This part carries a ball bearing in a conveyor roller's plastic tube and turns with both. The datum is the tube's end face. Inward of it, the tube (50 mm outside) is bored to 45 mm for 17 mm, with a 46.2 mm groove from 12 to 15 mm. The bearing, 32 mm outside and 9 mm wide, lies flush with the datum; touch its inner side only outside 28 mm diameter.

Outward, a still cap has two rings that reach to 0.6 mm from the datum. One is 39.8 mm outside and 37.6 mm inside, the other 29.9 mm outside. Between them its underside is 3.2 mm out. Keep 0.5 mm clear of it, and within 7 mm of the datum.

The load is 75 N radially, turning round the part, and 38 N, with 0.34 J knocks, pushing the bearing outward. Damp halls, 0 to 35 °C; 200,000 a year.

Damp must not change either fit, so I mould it in PP rather than PA6. The space between bearing and tube would make a 6.6 mm solid wall. I core it into a cup and a skirt about 2 mm thick, joined by a 2 mm web and twelve 1.2 mm ribs that carry the load across.

A turning load works a loose ring round, so the seat is nominally tight throughout: 31.95 mm at the mouth, narrowing with the draft to 31.76 mm. A 0.4 mm bead, to be tested against knocks, holds the bearing outward, and a 28.5 mm lip backs its outer ring.

The skirt is 45.1 mm. Its barb starts 12.15 mm in, just past the groove's edge, and the ribs stop at 10 mm so that the skirt can give there. Outside, a 5 mm rim covers the tube's end, and a lip 2.6 mm high stands between the cap's rings, leaving at least 0.6 mm.

The part in CadQuery (millimetres):

```python
"""Bearing housing."""

from math import radians, tan
import cadquery as cq

DRAFT = tan(radians(1))  # slope of moulded walls
FINE_DRAFT = 0.6  # degrees, in seats and on ribs
GAP = 0.6  # running gap of the labyrinth
ROOT_R = 0.5  # moulded corners
BEAD, BEAD_LAND = 0.35, 0.5  # snap beads: height and width of the crest
LATCH = 0.15  # a snap latches so far before its shoulder seats
TUBE_D = 50
TUBE_EDGE = 0.2
SOCKET_D = 45
CATCH_AT = 12
BEARING_D = 32
BEARING_W = 9
RIM_W, RIM_D, RIM_CROWN = 5, 46, 20
MOUTH_D = 41  # takes the cap's skirt
WALL = 2
SKIRT_L, BARB_AT = 16, CATCH_AT + LATCH
SEAT_D = BEARING_D - 0.05  # at its mouth; the draft makes it 0.15 tight under the balls
SKIRT_D = SOCKET_D + 0.1  # the bearing spreads it as much again
SEAT_BEAD = 0.4  # its 45 degree flank grips the bearing's edge and strips off the core
BACK_LIP_D = 28.5  # bears on the outer ring only
RIBS, RIB_T = 12, 1.2
CAP_WALL = 1.8


def corners(section, *points):
    """The section's vertices at these points."""
    return [section.vertices(cq.selectors.NearestToPointSelector((x, 0, z))).val() for x, z in points]


rim, mouth, back_lip = TUBE_D / 2 - TUBE_EDGE, MOUTH_D / 2, BACK_LIP_D / 2
skirt, seat = SKIRT_D / 2, SEAT_D / 2
cup, pocket = seat + WALL, skirt - WALL
back, lip_top = BEARING_W + WALL, RIM_W - CAP_WALL - GAP

section = (
    cq.Workplane("XZ")
    # crown
    .moveTo(rim, 0)
    .radiusArc((RIM_D / 2, RIM_W), -RIM_CROWN)
    # labyrinth
    .lineTo(mouth + RIM_W * DRAFT, RIM_W)
    .lineTo(mouth, 0)
    .lineTo(cup, 0)
    .lineTo(cup - lip_top * DRAFT, lip_top)
    .lineTo(seat + BEAD, lip_top)
    # bore
    .lineTo(seat - SEAT_BEAD, SEAT_BEAD / 2 + BEAD_LAND)
    .lineTo(seat - SEAT_BEAD, SEAT_BEAD / 2)
    .lineTo(seat, -SEAT_BEAD / 2)
    .lineTo(seat - BEARING_W * tan(radians(FINE_DRAFT)), -BEARING_W)
    .lineTo(back_lip, -BEARING_W)
    .lineTo(back_lip + WALL * DRAFT, -back)
    # coring
    .lineTo(cup - BEARING_W * DRAFT, -back)
    .lineTo(cup, -WALL)
    .lineTo(pocket, -WALL)
    .lineTo(pocket + (SKIRT_L - WALL) * DRAFT, -SKIRT_L)
    # skirt
    .lineTo(skirt - BEAD, -SKIRT_L)
    .lineTo(skirt + BEAD, -BARB_AT - BEAD_LAND)
    .lineTo(skirt + BEAD, -BARB_AT)
    .lineTo(skirt, -BARB_AT)
    .lineTo(skirt, 0)
    .close()
)
rounded = section.val().fillet2D(
    ROOT_R,
    corners(section, (RIM_D / 2, RIM_W), (mouth, 0), (cup, 0), (cup, -back), (cup, -WALL),
            (pocket, -WALL)),
)
housing = cq.Workplane("XZ").add(rounded).toPending().revolve(360, (0, 0), (0, 1))

# ribs carry the load from skirt to seat
ribs = (
    cq.Workplane("XY", origin=(0, 0, -WALL / 2))
    .polarArray((cup + pocket) / 2, 180 / RIBS, 360, RIBS)
    .rect(pocket - cup + WALL, RIB_T)
    .extrude(-BEARING_W, taper=FINE_DRAFT)
)

result = housing.union(ribs)
```
